Design the upright that holds a downward-looking camera above a lit window in a glass inspection cell. The cell is built 20 times a year.

- It stands on a 6 mm base plate. Two M5x16 countersunk screws come up through the plate, 24 mm apart.
- A level arm, 40 mm high and 10 mm thick, lies flat against the upright. Two M6x20 screws, one 24 mm above the other, pass through the upright, with washers of 1.6 mm, into threads in the arm.
- The arm's middle must be adjustable without steps from 180 to 350 mm above the base, to suit different bottles.
- Arm, camera and lens weigh about 0.3 kg. The camera's axis is 110 mm to one side of the upright and 24.5 mm in front of the face that the arm lies on.
- The picture must not shift when the robot nearby moves.
- Total height above the base: 450 mm at most.

Stepless height with a level arm suggests one long slot that takes both screws. I cut the post from 10 mm 5052 plate by laser, 40 mm wide and 390 mm high. The slot is 7.5 mm wide and runs from 140 to 380 mm, so the arm's middle can move from about 156 to 364 mm.

The camera hangs out mainly sideways, so the 40 mm width takes about 0.25 N m and hardly bends. The 0.06 N m across the 10 mm thickness count for more: with 2,700 mm⁴ beside the slot, the post leans by about 0.0001 rad at a height of 331 mm. How it vibrates is to be tested.

The thickness leaves 2.5 mm on each side of the two M5 threads in the lower edge. They are 14 mm deep, for screws that enter by 10. It also leaves the M6x20 screws 8.4 mm of thread in the arm.

The model, in build123d:

```python
"""Camera post. x across, y up from the base."""

from build123d import *

Y = Vector(0, 1, 0)
Z = Vector(0, 0, 1)
CUT = Mode.SUBTRACT
CAMERA_POST = (40, 390, 10)
CAMERA_SLOT = (140, 380)
CLAMP_SCREW = 12


def both(size):
    return -size, size


def rod(d, start, way, length, mode=Mode.ADD):
    with Locations(Plane(Vector(*start), z_dir=way)):
        Cylinder(d / 2, length, align=(Align.CENTER, Align.CENTER, Align.MIN), mode=mode)


def hole(d, start, way, depth):
    rod(d, start, way, depth, CUT)


def plate(length, width, thickness, corner=2, about=(0, 0), z=0, mode=Mode.ADD):
    with BuildSketch(Plane.XY.offset(z)) as sketch, Locations(about):
        RectangleRounded(length, width, corner)
    extrude(Plane.XY.offset(z).location * sketch.sketch_local, thickness, dir=Z, mode=mode)


width, height, t = CAMERA_POST
with BuildPart() as p:
    plate(width, height, t, 2, (0, height / 2))
    with BuildSketch(), Locations((0, sum(CAMERA_SLOT) / 2)):
        SlotOverall(CAMERA_SLOT[1] - CAMERA_SLOT[0], 7.5, rotation=90)
    extrude(amount=t, mode=CUT)
    for x in both(CLAMP_SCREW):
        hole(5, (x, 0, t / 2), Y, 14)

result = p.part
```
